Two supports carry the hoist shaft of a gantry, one at each end. Take the shaft's axis and the support's outer face as the datum.

- The deck's top is 220 mm below the axis. It is 12 mm thick, with two 11 mm holes 60 mm apart, centred below the shaft and 12.5 mm inside the outer face. M10 × 35 screws come from below.
- Bearing 6205: 52 mm outside, 15 mm wide, flush with the outer face. A 31 mm shaft shoulder passes through from the inner side.
- A 90 × 90 × 6 mm cover holds the bearing in from the outer side with four M8 screws on a 60 mm square. Its 36 mm hole clears the turning inner ring.
- A pulley turns on the inner side, 47 mm from the outer face.
- Load: 3.7 kN, horizontal, square to the shaft.
- The supports ride on the moving carriage; 80 a year.

The load pushes the top sideways, so the support is widest in that direction: a plate 100 mm wide, 270 mm high and 25 mm thick. At the deck 3.7 kN × 220 mm = 814 N m gives about 20 MPa. That allows 6061-T6, which keeps the carriage lighter and mills easily.

The bearing seat is bored 52 mm to H7 from the outer face, 15 mm deep. A 46 mm hole continues through, leaving a shoulder behind the outer ring and clearing the 31 mm shaft. Four M8 threads hold the cover.

Two M10 threads, 30 mm deep, enter the foot. The screws have 23 mm in aluminium, and the harder-pulled one sees about 9.6 kN. The 25 mm plate leaves 22 mm to the pulley.

The model, in build123d:

```python
"""Pedestal. The origin is on the shaft's axis, at the inner face; y points up and z points out, so the outer face lies at z = 25."""

from build123d import *

X, Y, Z = Vector(1, 0, 0), Vector(0, 1, 0), Vector(0, 0, 1)
BASE = (Align.CENTER, Align.CENTER, Align.MIN)


def grid(across, along, x=0, y=0):
    """The four corners of a rectangle about x, y."""
    return [(x + a * across / 2, y + b * along / 2) for a, b in ((-1, -1), (1, -1), (1, 1), (-1, 1))]


BALL_BEARING = {6204: (20, 28.6, 47, 14), 6205: (25, 33.6, 52, 15)}  # bore, inner ring, outside, width
GUIDE = {  # profile rails: rail (width, height, waist), holes (pitch, screw, sink), block (height, gap, width, body, flange, length, steel), its taps (along, across, thread, depth)
    30: dict(rail=(28, 26, 20.5), holes=(80, 8, 12), block=(42, 6, 90, 58, 16, 120.4, 93), taps=(52, 72, 10, 16)),
    25: dict(rail=(23, 22, 16.6), holes=(60, 6, 9), block=(36, 5.5, 70, 47, 14, 84, 58), taps=(45, 57, 8, 14)),
    20: dict(rail=(20, 17.5, 14.6), holes=(120, 5, 8.5), block=(30, 4.6, 44, 44, 8, 77.5, 50.5), taps=(36, 32, 5, 6))}
POST_TOP = 1760
CAP = (420, 300, 15)
BEAM_PAD = (420, 400, 15)
BEAM = (180, 180, 5)
BEAM_Z = POST_TOP + CAP[2] + BEAM_PAD[2]
RUNWAY = (120, 180, 5)
SEAT_T = 20
SHOE_T = 15
RUNWAY_Z = BEAM_Z + BEAM[1] + SEAT_T + SHOE_T
STRIP = (100, 12)
RAIL_Z = RUNWAY_Z + RUNWAY[1] + STRIP[1]
CAR_X = -1180
CAR_TUBE = (100, 80, 4)
CAR_PAD = (130, 185, 20)
BLOCK_SEAT = (48, 1)
PAD_Z = RAIL_Z + GUIDE[30]["block"][0] - BLOCK_SEAT[1]
CAR_Z = PAD_Z + CAR_PAD[2]
CAR_TOP = CAR_Z + CAR_TUBE[0]
MAST_X = -1445
MAST_TUBE = (80, 80, 3)
MAST_STRIP = (40, 10)
MAST_FACE = MAST_X + MAST_TUBE[0] / 2
Z_RAIL_X = MAST_FACE + MAST_STRIP[1]
GUIDE_X = Z_RAIL_X + GUIDE[25]["block"][0]
GUIDE_PLATE = (770, 110, 20)
MOUNT_PAD = (110, 80, 15)
MIDDLE_X = GUIDE_X + GUIDE_PLATE[2] + MOUNT_PAD[2]  # left face of the middle cross tube
CROSS_TUBES = (CAR_X - 380, MIDDLE_X + CAR_TUBE[1] / 2, CAR_X + 380)
DECK = (CROSS_TUBES[2] + CAR_TUBE[1] / 2 - MIDDLE_X - 8, 430, 12)
DECK_Z = CAR_TOP + DECK[2]
LIFT_RISE = 220
LIFT_Z = DECK_Z + LIFT_RISE
PEDESTAL = (100, 50, 25)
PEDESTAL_BOLTS = (-30, 30)
CAP_SCREWS = grid(60, 60)


def at(point, up=Z, along=None):
    """A place whose z points up and whose x points along."""
    if along is None:
        along = Y if abs(up.X) > 0.9 else X
    return Plane(Vector(point), along, up).location


def slab(corners, thickness, radius=0, plane=Plane.XY, mode=Mode.ADD):
    with BuildSketch(plane) as outline:
        Polygon(*corners, align=None)
        if radius:
            fillet(outline.vertices(), radius)
    extrude(outline.sketch, amount=thickness, dir=plane.z_dir, mode=mode)


def boss(d, length, points=((0, 0, 0),), way=Z, mode=Mode.ADD):
    with Locations(*[at(p, way) for p in points]):
        Cylinder(d / 2, length, align=BASE, mode=mode)


def holes(d, points=((0, 0, 0),), way=Z, depth=500):
    boss(d, depth, points, way, Mode.SUBTRACT)


def turned(profile, mode=Mode.ADD):
    """A body of revolution about z, from corners (diameter, z)."""
    with BuildSketch(Plane.XZ) as half:
        Polygon(*[(d / 2, z) for d, z in profile], align=None)
    revolve(half.sketch, Axis.Z, mode=mode)


width, above, thickness = PEDESTAL
_, _, outside, ring = BALL_BEARING[6205]
with BuildPart() as pedestal:
    slab([(-width / 2, DECK_Z - LIFT_Z), (width / 2, DECK_Z - LIFT_Z), (width / 2, above), (-width / 2, above)], thickness)
    holes(outside - 6)
    turned([(0, thickness - ring), (outside, thickness - ring), (outside, thickness - 0.5), (outside + 1, thickness), (0, thickness)], Mode.SUBTRACT)  # H7 seat
    holes(8, CAP_SCREWS)
    holes(10, [(x, DECK_Z - LIFT_Z, thickness / 2) for x in PEDESTAL_BOLTS], Y, 30)

result = pedestal.part
```
